Gear grease must be kept away from a motor bearing in a small robot wrist joint. The motor gives only 0.12 N·m, and a rubber lip on its shaft would take about 0.04 of that.

The shaft is 14.96 mm across here and turns at up to 2,270 rpm in either direction. The housing, aluminium, has a 21.0 mm bore, 3 mm deep, open toward the gear and ending in a shoulder 0.5 mm high. The bearing begins 2 mm behind that shoulder and has seals of its own. The part must stay put without a cover over it. Grease is stiff, not oil. The joint runs warm. There are three such joints in an arm, so 4,500 a year.

A third of the motor's torque is too much to spend on a lip, so nothing may touch the shaft. Stiff grease doesn't readily creep through a narrow gap, and the bearing behind has its own seals for what does. A plain ring is enough.

Its bore is 15.3 mm, which leaves 0.17 mm to the shaft all round, over a length of 3 mm. Much tighter, and the tolerances of bore, housing and bearing could let it rub.

The outside is 21.04 mm, a press fit of 0.04 mm in the housing, and the ring goes in until it meets the shoulder. A 0.3 mm chamfer on the leading edge starts it straight. I turn it from 6061, like the housing an aluminium, so the fit stays the same as the joint warms. It would not hold back oil or pressure.

CAD program (build123d, mm):

```python
"""Small shaft seal."""

from dataclasses import dataclass
from build123d import *

LEDGE_T = 8
BEARING_W = 5
SEAL_W = 3
SEAL_GAP = 0.15
SPRING_W = 1
SNAP_T = 1.2
SET_SCREW_L = 2.5
PILLAR = 22
SHIELD_T = 3
CODE_GAP = 1.75
CODE_T = 2.25
NONIUS_GAP = 1.3
NONIUS_T = 1.6
NONIUS_COLLAR = 5.7
NONIUS_SLIDE = 0.7


@dataclass(eq=False)
class Size:
    """One size of cartridge. z runs from the seam into the casting that holds it; the output lies at -z."""
    name: str
    ratio: int  # of the gear as sold; with its flexspline held, it gives one more
    gear_d: float
    race_d: float
    spline_d: float
    spline_w: float
    flex_d: float
    brim_t: float
    ring_front: float  # the output bearing stands this far out of its casting
    gear_end: float
    o_rings: tuple  # the bores of those on the circular spline and on the flexspline's brim
    cord: float
    ring_pcd: float
    ring_count: int
    ring_screw: float
    ring_lengths: tuple
    out_pcd: float
    out_count: int
    out_length: int
    flange_t: float
    wall_t: float
    pilot_d: float
    body_d: float
    stator_d: float
    stator_bore: float
    stator_w: float
    winding: float
    shaft_d: float
    bearing_d: float
    nest: float  # how far the rear bearing lies inside the winding
    brake_d: float
    brake_w: float
    brake_screw: float
    tube_d: float
    tube_bearing_d: float
    encoder_d: float
    pole: float  # on the outer track of the output encoder
    bus_plug: tuple  # its radius and angle on the board, with its tails outside the code ring; the second one mirrors it
    motor_plug: float  # its radius
    brake_plug: tuple  # its radius and angle

    def __post_init__(self):
        self.spline = self.ring_front - 1 - self.spline_w
        self.out_face = self.spline - self.flange_t
        self.wall_back = self.out_face - self.wall_t
        self.ledge = self.gear_end + 6.5
        self.ledge_end = self.ledge + LEDGE_T
        self.cam, self.cam_end = self.spline + 0.5, self.ring_front - 0.2
        self.shaft_front = self.cam - SNAP_T - 1.2
        self.front_bearing = self.gear_end - 6
        self.seal = self.front_bearing - SEAL_W - 2
        self.stator = self.gear_end + 2.5
        self.stator_end = self.stator + self.stator_w
        self.rear_bearing = self.stator_end - self.nest
        self.brake = self.rear_bearing + BEARING_W + SPRING_W + 1.5
        self.body_end = self.brake - SHIELD_T
        self.brake_pcd = self.brake_d - 2 * self.brake_screw - 1
        self.encoder = self.brake + self.brake_w + 0.4
        self.shaft_end = self.encoder + 2.6
        self.tube_bearing = self.shaft_end + 0.6
        self.board = self.brake + PILLAR
        self.code, self.code_bore = self.board - CODE_GAP - CODE_T, self.encoder_d + 1.4
        self.nonius = self.board - NONIUS_GAP - NONIUS_T
        self.collar_end = self.nonius + NONIUS_T + NONIUS_COLLAR
        self.tube_end = self.collar_end + NONIUS_SLIDE
        self.nose, self.tube_seat, self.spigot_d = self.out_face - 6, self.shaft_front - 0.5, self.tube_d - 0.6
        self.collar_d = self.spigot_d + 2 * SET_SCREW_L
        self.board_hole = self.collar_d + 1.2
        self.pillar_pcd = self.body_d - 7
        self.lead_r = self.stator_d / 2 - 3
        self.ring_turns = [(k + 0.5) * 360 / self.ring_count for k in range(self.ring_count)]
        self.short_turns = self.ring_turns[1::3]
        self.long_turns = [t for t in self.ring_turns if t not in self.short_turns]
        self.out_turns = [(k + 0.5) * 360 / self.out_count for k in range(self.out_count)]
        self.keeper_turns = [360 / self.out_count + t for t in (0, 180)]


SMALL = Size("Small", ratio=100, gear_d=62, race_d=47, spline_d=45, spline_w=5, flex_d=29, brim_t=2, ring_front=-3, gear_end=11, o_rings=(30, 50), cord=0.8,
             ring_pcd=56.5, ring_count=9, ring_screw=2.5, ring_lengths=(20, 30),
             out_pcd=37, out_count=6, out_length=20, flange_t=3, wall_t=5, pilot_d=28, body_d=50, stator_d=38, stator_bore=23, stator_w=20, winding=3.5,
             shaft_d=15, bearing_d=24, nest=-0.5, brake_d=36, brake_w=11, brake_screw=2, tube_d=10,
             tube_bearing_d=15, encoder_d=29, pole=1.28, bus_plug=(21, 22.5), motor_plug=16.5, brake_plug=(21, 220))  # size 11


def chamfered(corners):
    """An outline of (r, z) points; a third number breaks that corner by so much."""
    points = []
    for before, (r, z, *size), after in zip(corners[-1:] + corners, corners, corners[1:] + corners[:1]):
        here = Vector(r, z)
        points += [tuple(here + (Vector(*p[:2]) - here).normalized() * size[0])[:2] for p in (before, after)] if size else [(r, z)]
    return points


def gap_seal_outline(j):
    """In the wrist, where a lip would take a third of the motor's torque, a narrow gap keeps the grease from the sealed bearing."""
    bore, rim = j.shaft_d / 2 + SEAL_GAP, j.shaft_d / 2 + 3.02
    return [(bore, 0), (rim, 0), (rim, SEAL_W, 0.3), (bore, SEAL_W, 0.2)]


j = SMALL
corners = gap_seal_outline(j)

with BuildPart() as part:
    with BuildSketch(Plane.XZ):
        with BuildLine():
            Polyline(chamfered(corners), close=True)
        make_face()
    revolve(axis=Axis.Z)

result = part.part
```
